Design the piece that passes a return spring's push into a linear bearing block sliding on a 16 mm rod. The block's end face is 50 mm wide and has a 28 mm bore round the rod; 3 mm inside that bore lie the bearing's soft wipers, which must carry no load. The carriage plate that the block is bolted to stands 19 mm from the rod's axis and runs 4 mm past the end face. Taking the end face as datum, the spring's end sits 1.5 mm away from it. The spring is 27 mm outside and 22.2 mm inside, and pushes with 93 to 162 N through a 60 mm stroke. The piece travels with the block and must not rub on the rod. Dust is present. Two go into each machine, 2,000 a year.

The spring is narrower than the block's bore, so pushed straight against the block it would enter the bore and load the wipers. The ring bridges that gap with a 36 mm flange that bears on metal outside the bore and clears the carriage plate by 1 mm. At 162 N over the 28 to 36 mm annulus, the pressure is 0.4 MPa.

The flange is only 1.5 mm thick, as the spring's position demands. A 27.8 mm nose goes another 1.5 mm into the bore. It centres the ring, doubles the thickness under the coils and still stays 1.5 mm short of the wipers.

On the other side a 21.8 mm spigot, 4 mm long, centres the spring. The 17 mm bore clears the rod by 0.5 mm all round.

All the diameters share one axis, so the ring is turned from 11SMnPb30 bar in one set-up, parted off, tumbled and zinc plated.

The part in FreeCAD (millimetres):

```python
"""Thrust ring. The spring's upper seat, drawn upside down: its spigot rises from z = 0, where the spring ends, the block's end face lies at z = -1.5, and its nose centres it in the block."""

import FreeCAD as App
import Part
from FreeCAD import Vector

SPIGOT_D, SPIGOT_H = 21.8, 4  # centres a spring's end
THRUST_D, THRUST_T, THRUST_BORE, THRUST_NOSE_D, THRUST_NOSE = 36, 1.5, 17, 27.8, 1.5  # takes the spring's push to the block's metal

bottom = -THRUST_T - THRUST_NOSE

nose = Part.makeCylinder(THRUST_NOSE_D / 2, THRUST_NOSE, Vector(0, 0, bottom))
flange = Part.makeCylinder(THRUST_D / 2, THRUST_T, Vector(0, 0, -THRUST_T))
spigot = Part.makeCylinder(SPIGOT_D / 2, SPIGOT_H)
bore = Part.makeCylinder(THRUST_BORE / 2, SPIGOT_H - bottom + 2, Vector(0, 0, bottom - 1))

result = nose.multiFuse([flange, spigot]).cut(bore).removeSplitter()
Part.show(result)
```
